- First gear in the drive of a toy robot's boot, on the motor's shaft.
- Motor shaft: 2.0 mm, knurled, 9 mm long; the motor's bearing boss takes up the first 1.6 mm. Up to 13,000 rpm, torque limited to 0.95 mN·m.
- Mate: a nylon crown gear with 24 teeth, module 0.5, pressure angle 20°, its axis at right angles to the shaft. The stage must reduce 3:1.
- From the crown gear's axis: the shaft's end is at 4.5 mm, the crown's teeth run from 5.9 to 6.9 mm.
- From the shaft's axis: the crown's tooth tips are at 1.65 mm and its web at 2.8 mm.
- Quiet, greased once for life. 400,000 a year.

The ratio asks for 8 teeth. With so few, a standard profile has a thin root: 2.8 mm across over a 2 mm shaft. Shifting the profile out by 0.3 module brings the root to 3.1 mm and leaves 0.59 mm of material round the bore. The tips then reach 2.65 mm from the axis, 0.15 mm short of the crown's web.

The teeth carry only 0.95 / 2 = 0.5 N, so plastic is strong enough. Acetal runs quietly on nylon and moulds to size without cutting.

The gear is 4.5 mm long, though the crown's teeth are only 1 mm wide. The rest is there to grip the shaft. It ends flush with the shaft and passes right across the mesh, so its place along the shaft isn't critical.

The bore is 1.92 mm, a 0.08 mm press on the knurl. That stretches it by 4%, and its grip after long storage in heat has to be tested.

The part in CadQuery (millimetres):

```python
"""Motor pinion."""

import math
import cadquery as cq

PRESS = 0.08
SHAFT_D = 2
MODULE = 0.5
SHIFT = 0.3
PINION_T = 8
PINION_L = 4.5


def polar(r, degrees):
    return r * math.cos(math.radians(degrees)), r * math.sin(math.radians(degrees))


def spur(teeth, shift, h0, h1):
    """An involute gear, pressure angle 20, with a tooth on +x."""
    pitch, pressure = MODULE * teeth / 2, math.radians(20)
    base = pitch * math.cos(pressure)
    root = pitch + MODULE * (shift - 1.2)
    tip = pitch + MODULE * (shift + (1 if shift > 0 else 1.1))
    middle = (root + tip) / 2

    def half(r):
        angle = math.acos(min(base / r, 1))
        return math.degrees((math.pi / 2 + 2 * shift * math.tan(pressure) - 0.06) / teeth + math.tan(pressure) - pressure - math.tan(angle) + angle)

    profile = cq.Workplane("XY", origin=(0, 0, h0)).moveTo(*polar(root, -half(root)))
    for k in range(teeth):
        centre, following = 360 * k / teeth, 360 * (k + 1) / teeth
        profile = (
            profile
            .threePointArc(polar(middle, centre - half(middle)), polar(tip, centre - half(tip)))
            .lineTo(*polar(tip, centre + half(tip)))
            .threePointArc(polar(middle, centre + half(middle)), polar(root, centre + half(root)))
        )
        if k < teeth - 1:
            profile = profile.lineTo(*polar(root, following - half(root)))
    return profile.close().extrude(h1 - h0)


result = (
    spur(PINION_T, SHIFT, 0, PINION_L)
    .cut(cq.Workplane("XY").circle((SHAFT_D - PRESS) / 2).extrude(PINION_L))
)
```
